Three 155 mm square motors of 18 kg drive three nested shafts at the rear of the robot's forearm. This piece carries the motors and encloses the gears in oil.

Datum is the forearm's rear face and the shafts' axis. Two gear wheels, 246 over the teeth, lie 8 to 36 and 42 to 70 behind the face. Their 126 mm pinions sit on two motors, 160.4 to the left and 81.7 up and down, mounting faces at 90. The third motor is on the axis, its face at 188, with a 54 mm coupling in front. Motors have 130 spigots and four M10 screws on a 165 circle. A 6007 bearing (62 x 14) sits at 75 to 89.

The forearm has M10 threads (left, down) at (-152, 0), (-100, ±122), (10, ±160), (259, 0), (259, ±95), and 8 mm pins at (259, 48), (-142, -62). Expect 3 g. 200 a year.

A closed room with pads at two depths is a natural casting. I sand-cast it in A356, which keeps mass down and holds oil. Draft runs from the open face, and the core leaves at least 5 mm round the wheels.

The rear wall is 15 thick and holds the 6007 bearing in a bore 0.012 under size. The two side motors sit on this wall. Six of their eight screw holes run through it into the oil, so these screws go in with threadlocker, which seals the threads. Their 130 openings let the 126 pinions through, so motor and pinion go in and out as one.

The middle motor stands on a hollow square neck, 98 longer, which covers the coupling. One side of the neck is milled back to 81.5, because the neighbouring motors begin at about 83.

A 16 mm flange takes the eight M10 screws. The two pin holes are reamed, since they set the gears' centre distance and so the backlash. The side motors' openings set it too. At a general tolerance of ±0.5 an opening could be too tight for its motor, or so wide that the pinion shifts by 0.25. So these openings are bored to 130 H7, at most 0.04 over size, which leaves a shift of 0.02. H7 holds their size but not their place, so they are bored in one setting with the pin holes. The middle motor's opening is H7 too, since a plain sleeve couples that motor to its shaft. Two threaded ports, above and below the axis, fill and drain the oil. With the forearm level, a pool up to 37 deep stays below the lower port. With the forearm straight up, the side motors' openings are pockets 11 deep and keep nearly 0.3 litre. So the oil is drained with the forearm pointing about 70 degrees up, which leaves some 0.1 litre. Joint faces are milled and get liquid sealant, and the outside is painted.

CAD program (CadQuery, mm):

```python
"""Gear case."""

import math
import cadquery as cq

DRAFT = math.tan(math.radians(1.5))
BEARING_PRESS = 0.012
BEARING_D = 62  # 6007
SCREW_PLUG_TAPER_D = 16  # thread's major diameter, midway along

# Wrist motor
MOTOR_SPIGOT, MOTOR_CIRCLE = 130, 165
MOTOR_M, MOTOR_PITCH = 10, 1.5  # ISO 261


def polar(radius, angle):
    return radius * math.cos(math.radians(angle)), radius * math.sin(math.radians(angle))


def oblong(u0, u1, v0, v1, r):
    return [(u0, v0, r), (u1, v0, r), (u1, v1, r), (u0, v1, r)]


def outline(corners):
    """A sketch from a list of corners (u, v, radius)."""
    sketch = cq.Sketch().polygon([(u, v) for u, v, _ in corners + corners[:1]])
    for u, v, r in corners:
        sketch = sketch.vertices(cq.selectors.NearestToPointSelector((u, v, 0))).fillet(r).reset()
    return sketch


def on_z(z, x=0, y=0):
    """A workplane square to Z."""
    return cq.Workplane("XY", origin=(x, y, z))


ARM_BACK_X = -290
CASE_X, A6_MOTOR_X, WRIST_CENTRES, WRIST_MOTOR_ANGLE = ARM_BACK_X - 90, ARM_BACK_X - 188, 180, 27
CASE_BOLTS = [(-152, 0), (-100, -122), (-100, 122), (10, -160), (10, 160), (259, -95), (259, 0), (259, 95)]
CASE_BOLT_CLEARANCE, CASE_BOLT_GRIP = 11, 16  # ISO 273
CASE_DOWELS, CASE_DOWEL_D = [(259, 48), (-142, -62)], 8  # they set the wrist pinions' backlash
CASE_DEPTH, CASE_WALL, LANTERN_L = ARM_BACK_X - CASE_X, 15, CASE_X - A6_MOTOR_X
WRIST_AXES = [polar(WRIST_CENTRES, -WRIST_MOTOR_ANGLE), polar(WRIST_CENTRES, WRIST_MOTOR_ANGLE)]  # A4, A5
WRIST_MOTOR_PADS = [(CASE_DEPTH, *axis) for axis in WRIST_AXES] + [(CASE_DEPTH + LANTERN_L, 0, 0)]
CASE_ROOM = [(-130, -118, 116), (236, -164, 70), (236, 164, 70), (-130, 118, 116)]
CASE_BODY = [(-140, -127, 125), (246, -175, 40), (246, 175, 40), (-140, 127, 125)]
CASE_FLANGE = [(-164, -174, 150), (272, -174, 50), (272, 174, 50), (-164, 174, 150)]
CASE_OIL_PORTS = [(-10, -110), (-10, 110)]


def gear_case_outside():
    flange = on_z(-3).placeSketch(outline(CASE_FLANGE)).extrude(CASE_BOLT_GRIP + 3, taper=1.5)
    body = on_z(0).placeSketch(outline(CASE_BODY)).extrude(CASE_DEPTH + 3, taper=1.2)
    lantern = on_z(CASE_DEPTH - 5).placeSketch(outline(oblong(-84, 88, -84, 84, 24))).extrude(LANTERN_L + 8, taper=2)
    return flange.union(body).union(lantern)


def gear_case_core():
    room = on_z(-40).placeSketch(outline(CASE_ROOM)).extrude(CASE_DEPTH - CASE_WALL + 40, taper=1)
    top = CASE_DEPTH + LANTERN_L + 40
    middle = (
        cq.Workplane("XZ")
        .polyline([(0, 0), (23, 0), (26, CASE_DEPTH + 1), (54, CASE_DEPTH + 1), (60, top), (0, top)])
        .close()
        .revolve(360, (0, 0, 0), (0, 1, 0))
        .edges(cq.selectors.RadiusNthSelector(2))
        .fillet(8)
    )
    windows = on_z(CASE_DEPTH + 10).placeSketch(outline(oblong(-68, 68, -68, 68, 14))).extrude(LANTERN_L - 38)
    core = room.union(middle).union(windows)
    z0, z1 = -CASE_WALL - 5, 30
    for x, y in WRIST_AXES:
        print_ = (
            cq.Workplane("XZ")
            .polyline([(0, z0), (116 / 2 + (z1 - z0) * DRAFT, z0), (116 / 2, z1), (0, z1)])
            .close()
            .revolve(360, (0, 0, 0), (0, 1, 0))
            .translate((x, y, CASE_DEPTH))
        )
        core = core.union(print_)
    return core


def tapped_hole(d, pitch, depth):
    """A blind tapped hole that goes down from the origin."""
    r, core = d / 2, (d - pitch) / 2
    end = -depth - 3 * pitch
    return (
        cq.Workplane("XZ")
        .polyline([(0, 0), (r, 0), (r, -depth), (core, -depth), (core, end), (0, end - 0.6 * core)])
        .close()
        .revolve(360, (0, 0, 0), (0, 1, 0))
        .val()
    )


case = gear_case_outside().cut(gear_case_core())

# Milled faces and the bearing's bore
case = (
    case
    .cut(on_z(-3).placeSketch(outline(oblong(-178, 286, -188, 188, 12))).extrude(3))
    .cut(on_z(CASE_DEPTH - 1).circle((BEARING_D - BEARING_PRESS) / 2).extrude(-14))
    .cut(on_z(CASE_DEPTH).placeSketch(outline(oblong(81.5, 262, -186, 186, 11))).extrude(LANTERN_L + 3))
    .cut(on_z(CASE_DEPTH + LANTERN_L).circle(230 / 2).extrude(3))
)

# Motor spigots: they centre the motors, and so the pinions
for pad in WRIST_MOTOR_PADS:
    case = case.cut(on_z(*pad).circle(MOTOR_SPIGOT / 2).extrude(-CASE_WALL - 2))

# Oil ports, bolts and dowels
case = (
    case
    .cut(on_z(CASE_DEPTH + 3).pushPoints(CASE_OIL_PORTS).circle(SCREW_PLUG_TAPER_D / 2).extrude(-CASE_WALL - 4))
    .cut(on_z(0).pushPoints(CASE_BOLTS).circle(CASE_BOLT_CLEARANCE / 2).extrude(CASE_BOLT_GRIP))
    .cut(on_z(0).pushPoints(CASE_DOWELS).circle(CASE_DOWEL_D / 2).extrude(CASE_BOLT_GRIP))
)

# Motor screws
motor_screw = tapped_hole(MOTOR_M, MOTOR_PITCH, CASE_WALL + 5)
for z, x, y in WRIST_MOTOR_PADS:
    for k in range(4):
        u, v = polar(MOTOR_CIRCLE / 2, 45 + 90 * k)
        case = case.cut(cq.Workplane(obj=motor_screw.translate(cq.Vector(x + u, y + v, z))))

result = case
```
